On a tracked mower, a 40 mm box tube with a 4 mm wall passes through each upright side wall (4 mm steel) and carries the track's beam outside it. We need a brace in the corner between the wall's outer face and the tube's top.

Measure from that corner. The beam's inner face stands 65 mm out. From 40 mm outward the rubber track runs overhead, its underside 170 mm above the tube.

At worst this one tube carries a track's whole share of the weight, 1.9 kN upward, 120 mm out from the wall: 230 N m. Mud and stones reach the place. Wall and tube are mild steel and are welded together. We build 200 machines a year with two braces each, so 400.

The tube can carry 230 N m by itself, but the 4 mm wall around it is easily bent. A tall brace turns the moment into a small force: over 135 mm, 230 / 0.135 = 1.7 kN.

I make it a flat plate of S235, 5 mm thick, which welds well to both neighbours. It spans the full 65 mm along the tube and 135 mm up the wall. The outer end is 25 mm high, and from there the edge slopes up to a 10 mm wide top. Under the track's edge, 40 mm out, the plate is 75 mm high, which leaves 95 mm for the track to sag.

The corners of the free edge are rounded. Both corners on the tube are cut off at 45 degrees, 8 mm along each edge. The weld between wall and tube runs through the inner one, and the weld between tube and beam through the outer one: at a square corner, a fillet with 4 mm legs would hold the plate up to 4 mm off the tube or the wall. The plate keeps 49 mm of edge to weld on the tube and 127 mm on the wall. It is laser-cut with no bends or holes, so 400 a year need no tool, and it is powder-coated with the frame.

The part in build123d (millimetres):

```python
"""Gusset."""

from math import atan2, cos, degrees, dist, hypot, radians, sin, tan
from build123d import *

WALL_Y = 305
GUSSET_T = 5
GUSSET_H = 135
WELD_CUT = 8  # off both corners on the tube, where its welds to the wall and the beam run
TRACK_Y = 425
BEAM_W = 110
BEAM_Y = TRACK_Y - BEAM_W / 2


def polar(r, angle, centre=(0, 0)):
    return centre[0] + r * cos(radians(angle)), centre[1] + r * sin(radians(angle))


def heading(a, b):
    return degrees(atan2(b[1] - a[1], b[0] - a[0]))


def turn_at(a, b, c):
    """How far the way a, b, c turns left at b."""
    return (heading(b, c) - heading(a, b) + 180) % 360 - 180


def rounded(corners):
    """A face through corners (x, y) or (x, y, radius)."""
    runs = []
    for a, b, c in zip(corners[-1:] + corners[:-1], corners, corners[1:] + corners[:1]):
        r, turn = (b[2] if len(b) > 2 else 0), turn_at(a, b, c)
        back = r * tan(radians(abs(turn) / 2))
        middle = polar(hypot(back, r) - r, heading(a, b) + turn / 2 + (90 if turn > 0 else -90), b)
        runs.append((polar(-back, heading(a, b), b), middle, polar(back, heading(b, c), b)))
    edges = [Edge.make_three_point_arc(*run) for run in runs if dist(run[0], run[2]) > 1e-6]
    edges += [Edge.make_line(p[2], q[0]) for p, q in zip(runs, runs[1:] + runs[:1]) if dist(p[2], q[0]) > 1e-6]
    return Face(Wire(edges))


high = GUSSET_H

wide = BEAM_Y - WALL_Y
with BuildPart() as p:
    with BuildSketch():
        add(rounded([(WELD_CUT, 0), (wide - WELD_CUT, 0), (wide, WELD_CUT), (wide, 25, 10), (10, high, 3), (0, high), (0, WELD_CUT)]))
    extrude(amount=GUSSET_T)

result = p.part
```
